- Cylinder barrel between the two covers of a magnet gripper, which stand 45.5 mm apart. Datum: the axis and the lower end, z up.
- A 32 mm piston with a rubber seal runs in it for 5 million cycles at up to 0.6 MPa, proof 0.9. It is pushed in from the top.
- Lower end: the cover's spigot, 37.92 mm across and 1.5 high; above it an O-ring needing 1.2 mm of height, and a 34 mm stop ring whose top lies at z = 2.7.
- Upper end: a 33.92 mm disc rests at z = 44.5. Round it, in a 38 mm step of the cover, an O-ring seals on the tube's end face.
- Four M5 screws pass on a 40 mm square. 3 mm dowels enter 3.5 mm: below at (16, 16), above at (±16, 16).
- Sensors, 29 mm long, have a 4 mm round rib on a 3.1 mm web. Two to a side, 21 mm apart, any side; their screws bear 18.7 mm from the axis. One sits at each end, jammed by its own screw.
- Stay inside the covers' 52 mm square. 3,000 a year.

Eight sensor slots run the full length, so an extruded 6063-T6 profile gives them without cutting. At 3,000 a year the die pays.

Each slot is 4.3 mm round with a 3.4 mm mouth, which passes the web but traps the rib. A sensor therefore can't be laid in sideways, and the covers block the ends. A ball cutter opens each slot to 6.35 mm over 32 mm, longer than the sensor. The left slot opens from the top and the right one from the bottom, so the 13.5 mm left narrow is where each sensor's screw jams.

The bore is honed and hard anodised for the seal, with a flared lead-in at the top so that the seal isn't cut on entry. Turned steps, 38 mm by 2.7 deep below and 34 mm by 1 deep above, centre the neighbours and trap the stop ring. Beside the lower step, 1.9 mm of wall remains behind a slot's opening. The outside is 50 mm, inside the covers.

CAD program (FreeCAD, mm):

```python
"""Tube. Origin in its lower end."""

import math

import FreeCAD as App
import Part
from FreeCAD import Vector

BORE = 32
EDGE = 0.3
DRILL_POINT = 118
M5_CLEAR = 5.5
DOWEL_HOLE_D, DOWEL_HOLE_L = 3.1, 4.5
DOWEL_AT = 16
FACE_DOWELS = [(DOWEL_AT, DOWEL_AT)]  # clocks the tube on its spigot
HEAD_DOWELS = [(DOWEL_AT, DOWEL_AT), (-DOWEL_AT, DOWEL_AT)]  # centre and clock the head cover, one way round only
SCREW_SQUARE = 40
SEAL_STEP_D, SEAL_STEP_H = 38, 1.2  # squeezes a cover seal by a fifth
SPIGOT_H = 1.5
TUBE_L = 45.5
TUBE_W = 50
TUBE_CORNER = 2.7
PANEL_W = 46.5  # across the sunk panels between the corner ribs
PANEL_MOUTH, PANEL_FLOOR = 33, 28.8
PROFILE_R = 0.4
SLOT_PITCH = 21  # round grooves for 4 mm cylinder switches
SLOT_D = 4.3
SLOT_MOUTH = 3.4
SLOT_FLOOR = 18.7  # from the axis
ENTRY_W, ENTRY_L, ENTRY_FLOOR = 6.35, 32, 18.5  # where a switch is laid into its slot
LEAD_IN_L, LEAD_IN_W = 1.2, 0.4  # for the piston seal
LATCH_D = 34
LATCH_SEAT_H = 1  # its share in the tube, which centres it
ORIGIN, X, Z = Vector(0, 0, 0), Vector(1, 0, 0), Vector(0, 0, 1)


def point_l(d):
    """The length of a drill's point."""
    return d / 2 / math.tan(math.radians(DRILL_POINT / 2))


def turned(*points):
    """The solid of a closed half section, each point (radius, height), revolved about z."""
    section = [Vector(r, 0, z) for r, z in points]
    return Part.Face(Part.makePolygon(section + section[:1])).revolve(ORIGIN, Z, 360)


def drilled_hole(d, depth):
    """A blind hole that ends in the drill's point, from z = 0 down."""
    return turned((0, 0), (0, -depth - point_l(d)), (d / 2, -depth), (d / 2, 0))


def pin_hole(d, depth):
    """A chamfered blind hole that a pin slides in, from z = 0 down."""
    mouth = Part.makeCone(d / 2, d / 2 + EDGE, EDGE, Vector(0, 0, -EDGE))
    return drilled_hole(d, depth).fuse(mouth).removeSplitter()


def tube_profile():
    """The extruded outline: four corner ribs, and between them sunk panels with two switch slots each."""
    outer, panel = TUBE_W / 2, PANEL_W / 2
    rib = outer - TUBE_CORNER
    neck = SLOT_FLOOR + SLOT_D / 2 + math.sqrt((SLOT_D / 2) ** 2 - (SLOT_MOUTH / 2) ** 2)
    slot = SLOT_PITCH / 2
    near, far = slot - SLOT_MOUTH / 2, slot + SLOT_MOUTH / 2

    def lines(*points):
        return Part.makePolygon([Vector(x, y, 0) for x, y in points]).Edges

    def groove(y0, y1):
        return Part.Arc(Vector(neck, y0, 0), Vector(SLOT_FLOOR, (y0 + y1) / 2, 0), Vector(neck, y1, 0)).toShape()

    side = lines((outer, -rib), (outer, -PANEL_MOUTH / 2), (panel, -PANEL_FLOOR / 2), (panel, -far), (neck, -far))
    side.append(groove(-far, -near))
    side += lines((neck, -near), (panel, -near), (panel, near), (neck, near))
    side.append(groove(near, far))
    side += lines((neck, far), (panel, far), (panel, PANEL_FLOOR / 2), (outer, PANEL_MOUTH / 2), (outer, rib), (rib, outer))
    return Part.Face(Part.Wire([e.rotated(ORIGIN, Z, 90 * i) for i in range(4) for e in side]))


def slot_entry():
    """The ball cutter's track that opens a slot: along z from the tube's end, open toward +x."""
    r = ENTRY_W / 2
    straight = ENTRY_L - r
    diagonal = r * math.sqrt(0.5)
    low, high = Vector(0, 0, -ENTRY_L), Vector(0, 0, ENTRY_L)
    right_low, right_high = Vector(0, r, -straight), Vector(0, r, straight)
    left_low, left_high = Vector(0, -r, -straight), Vector(0, -r, straight)

    outline = Part.Wire([
        Part.Arc(left_low, low, right_low).toShape(),
        Part.LineSegment(right_low, right_high).toShape(),
        Part.Arc(right_high, high, left_high).toShape(),
        Part.LineSegment(left_high, left_low).toShape(),
    ])
    half = Part.Wire([
        Part.Arc(low, Vector(0, diagonal, -straight - diagonal), right_low).toShape(),
        Part.LineSegment(right_low, right_high).toShape(),
        Part.Arc(right_high, Vector(0, diagonal, straight + diagonal), high).toShape(),
        Part.LineSegment(high, low).toShape(),
    ])
    opening = Part.Face(outline).extrude(Vector(ENTRY_W, 0, 0))
    floor = Part.Face(half).revolve(ORIGIN, Z, 180)
    return opening.fuse(floor).removeSplitter()


entry = slot_entry()
dowel_hole = pin_hole(DOWEL_HOLE_D, DOWEL_HOLE_L)
lower_step, upper_step = SPIGOT_H + SEAL_STEP_H, TUBE_L - LATCH_SEAT_H

tube = tube_profile().extrude(Vector(0, 0, TUBE_L))
tube = tube.makeFillet(PROFILE_R, [e for e in tube.Edges if e.BoundBox.ZLength > TUBE_L / 2])

cuts = []
for x in (-SCREW_SQUARE / 2, SCREW_SQUARE / 2):
    for y in (-SCREW_SQUARE / 2, SCREW_SQUARE / 2):
        cuts.append(Part.makeCylinder(M5_CLEAR / 2, TUBE_L, Vector(x, y, 0)))

# Bore H8 after honing and anodising, Ra 0.4, with steps for the face cover's spigot and the latch disc
cuts.append(turned(
    (0, 0),
    (SEAL_STEP_D / 2 + EDGE, 0),
    (SEAL_STEP_D / 2, EDGE),
    (SEAL_STEP_D / 2, lower_step),
    (BORE / 2, lower_step),
    (BORE / 2, upper_step - LEAD_IN_L),
    (BORE / 2 + LEAD_IN_W, upper_step),
    (LATCH_D / 2, upper_step),
    (LATCH_D / 2, TUBE_L - EDGE),
    (LATCH_D / 2 + EDGE, TUBE_L),
    (0, TUBE_L),
))

# In each side the left slot opens from the top, the right one from the bottom
for i in range(4):
    for y, z in ((-SLOT_PITCH / 2, TUBE_L), (SLOT_PITCH / 2, 0)):
        cuts.append(entry.translated(Vector(ENTRY_FLOOR + ENTRY_W / 2, y, z)).rotated(ORIGIN, Z, 90 * i))

for x, y in FACE_DOWELS:
    cuts.append(dowel_hole.rotated(ORIGIN, X, 180).translated(Vector(x, y, 0)))
for x, y in HEAD_DOWELS:
    cuts.append(dowel_hole.translated(Vector(x, y, TUBE_L)))

result = tube.cut(cuts).removeSplitter()
Part.show(result)
```
